The fixed iron of a ten-pole servo motor is a 140 mm long stack, and this is the single sheet it is built from: 168,000 a year. It must sit tight in an aluminium housing bored 120 mm. A magnet rotor 66.6 mm in diameter turns inside it at up to 3,000 rpm, so the field alternates at 250 Hz with about 0.85 T in the gap. Machine-wound copper goes in from the bore through a needle 2.4 mm wide. Two 4 mm pins stand 3 mm into the housing's bore at the underside and must be able to take 61 N m from the stack. At the top, a flat sleeve 4.2 x 2.4 mm for two brake leads has to run past the iron.

At this number a progressive die is the obvious tool, and 0.5 mm M400-50A suits 250 Hz. The strip comes with bonding varnish, which insulates the sheets and then joins them.

I give the ten poles twelve teeth, so each tooth takes its own short coil. A tooth gathers flux from 17.8 mm of the 68 mm bore into 9 mm of iron, about 1.7 T, which is as far as I want to go. The yoke behind the slots is 6 mm, since it carries half of a tooth's flux each way. Slot mouths are 3.5 mm wide, which lets the needle through with 0.55 mm on each side.

The outside is 120.09 mm for a shrink fit. Two rim notches, 4.2 wide and 3.5 deep, take the pins below and the sleeve above. Both lie behind a tooth, where the iron is deepest.

The model, in CadQuery:

```python
"""Stator lamination."""

from math import cos, radians, sin
import cadquery as cq

BREAK = 0.5
BORE_D = 120
SHEET_T = 0.5
STATOR_GRIP, STATOR_BORE_D = 0.09, 68
TEETH, TOOTH_W = 12, 9
SLOT_ANGLE = 180 / TEETH
SLOT_MOUTH_W = 3.5
SLOT_TOP, SLOT_BOTTOM, TOOTH_ROOT, SLOT_R, SLOT_TOP_R = 36, 54, 52.5, 1, 0.5
RIM_NOTCHES, RIM_NOTCH_W, RIM_NOTCH_DEPTH = 2, 4.2, 3.5


def polar(radius, angle):
    return radius * cos(radians(angle)), radius * sin(radians(angle))


def turned(point, angle):
    c, s = polar(1, angle)
    return point[0] * c - point[1] * s, point[0] * s + point[1] * c


def slot_side():
    """One side of a slot along +x: from the mouth under the tooth's tip, along its flank and across the yoke."""
    c, s = polar(1, SLOT_ANGLE)
    flank = TOOTH_W / 2
    return [(SLOT_TOP, SLOT_MOUTH_W / 2), (SLOT_TOP, (SLOT_TOP * s - flank) / c), turned((TOOTH_ROOT, -flank), SLOT_ANGLE),
            (SLOT_BOTTOM, (TOOTH_ROOT - SLOT_BOTTOM * c) / s)]


def both_sides(half):
    return [(x, -y) for x, y in half] + half[::-1]


def slot_corners():
    """A stator slot along +x, with its mouth running on into the bore."""
    return both_sides([(STATOR_BORE_D / 2 - 2, SLOT_MOUTH_W / 2), *slot_side()])


slot = (
    cq.Workplane("XY")
    .polyline(slot_corners())
    .close()
    .extrude(SHEET_T)
    .edges("|Z")
    .filter(lambda e: abs(e.Center().x - SLOT_TOP) < 1e-4 and abs(e.Center().y) > SLOT_MOUTH_W / 2 + 0.1)
    .fillet(SLOT_TOP_R)
    .edges("|Z")
    .filter(lambda e: e.Center().x > (SLOT_TOP + SLOT_BOTTOM) / 2)
    .fillet(SLOT_R)
)

# the upper one carries the duct, the lower one takes the pins
notches = (
    cq.Workplane("XY")
    .pushPoints([polar(BORE_D / 2, 90 + i * 360 / RIM_NOTCHES) for i in range(RIM_NOTCHES)])
    .rect(RIM_NOTCH_W, 2 * RIM_NOTCH_DEPTH)
    .extrude(SHEET_T)
    .edges("|Z")
    .fillet(BREAK)
)

lamination = (
    cq.Workplane("XY")
    .circle((BORE_D + STATOR_GRIP) / 2)
    .circle(STATOR_BORE_D / 2)
    .extrude(SHEET_T)
    .cut(notches)
)
for i in range(TEETH):
    lamination = lamination.cut(slot.rotate((0, 0, 0), (0, 0, 1), SLOT_ANGLE + i * 360 / TEETH))

result = lamination
```
